Under a drone's nose two struts carry a 3 kg payload. Their feet press from below against a plastic floor 1.6 mm thick. Your part lies on that floor, inside, where damp cooling air passes, and spreads the load. We build 1,000 a year.

Datum: the payload's vertical axis, x across, y aft. The floor measures x ±20.4 and y -31.4 to 32.1, with 0.8 mm fillets at the walls. M3 screws pass at x = ±13, y = ±25 into hexagonal standoffs, 5.5 mm across flats, that stand on your part.

Keep clear of a camera barrel at x ±6 from the front wall to y = -18.2, a drain at y = -29, two bosses in the front corners (x beyond ±14.4, back to y = -28.5), and a grommet 10.4 mm across at y = 26.5.

At 2 g each foot carries 30 N, 45 mm outboard of its screws, and pries upward 7 mm inboard of them. A hard landing is several times worse and will be tested on the whole mount.

The prying force is what hurts: 30 N x 45 / 7 = about 190 N under each foot, more than I want to leave to a thin plastic floor. A metal plate takes it to the standoffs.

It is flat, so I laser-cut it from 2 mm 5052 sheet. That alloy stands damp air without a coating.

The outline fills the floor, 39.2 x 61.9 mm, and ends where the fillets begin. They place it, so its four 3.4 mm holes line up by themselves. Notches 13 mm wide at front and rear clear the camera barrel, the drain and the grommet, and two small ones clear the corner bosses. A window of 24 x 26 mm lies in the middle. Metal remains all round each screw, where foot and standoff clamp the plate.

The part in FreeCAD (millimetres):

```python
"""Backing plate."""

import math
import FreeCAD as App
import Part
from FreeCAD import Vector

CLEAR_M3 = 3.4
WALL = 1.6
CORNER = WALL / 2
PLINTH_HALF = 22
PLINTH_YS = (-117, -50)
PILOT_SCREWS = [(-16.5, -66), (16.5, -66)]
PORT_Y = -84
HANGER_PITCH = (26, 50)
BACKING_T = 2


def grid(pitch, y=0):
    return [(i * pitch[0] / 2, y + j * pitch[1] / 2) for j in (-1, 1) for i in (-1, 1)]


def rounded_rectangle(x, y, width, height, radius):
    """Face centred on (x, y)."""
    dx, dy = width / 2 - radius, height / 2 - radius
    centres = [(x + dx, y + dy), (x - dx, y + dy), (x - dx, y - dy), (x + dx, y - dy)]
    arcs = [Part.makeCircle(radius, Vector(cx, cy, 0), Vector(0, 0, 1), 90 * i, 90 * i + 90)
            for i, (cx, cy) in enumerate(centres)]
    edges = []
    for i, arc in enumerate(arcs):
        before = arcs[i - 1]
        edges.append(Part.makeLine(before.valueAt(before.LastParameter), arc.valueAt(arc.FirstParameter)))
        edges.append(arc)
    return Part.Face(Part.Wire(edges))


def backing_outline():
    """Fits the floor of the plinth, which so places it."""
    half, front, rear = PLINTH_HALF - WALL - CORNER, PLINTH_YS[0] + WALL + CORNER - PORT_Y, PLINTH_YS[1] - WALL - CORNER - 0.3 - PORT_Y
    outline = rounded_rectangle(0, (front + rear) / 2, 2 * half, rear - front, 3)
    cuts = [rounded_rectangle(0, y, 13, 26.8, 2) for y in (front, rear)]   # clear of the pilot camera and the drain, and of the grommet
    cuts += [rounded_rectangle(math.copysign(half, x), front, 11.2, 5.4, 1) for x, _ in PILOT_SCREWS]
    cuts.append(rounded_rectangle(0, 0, 24, 26, 5))
    cuts += [Part.Face(Part.Wire(Part.makeCircle(CLEAR_M3 / 2, Vector(x, y, 0)))) for x, y in grid(HANGER_PITCH)]
    for c in cuts:
        outline = outline.cut(c)
    return outline.Faces[0]


plate = backing_outline().extrude(Vector(0, 0, BACKING_T))

result = plate
Part.show(result)
```
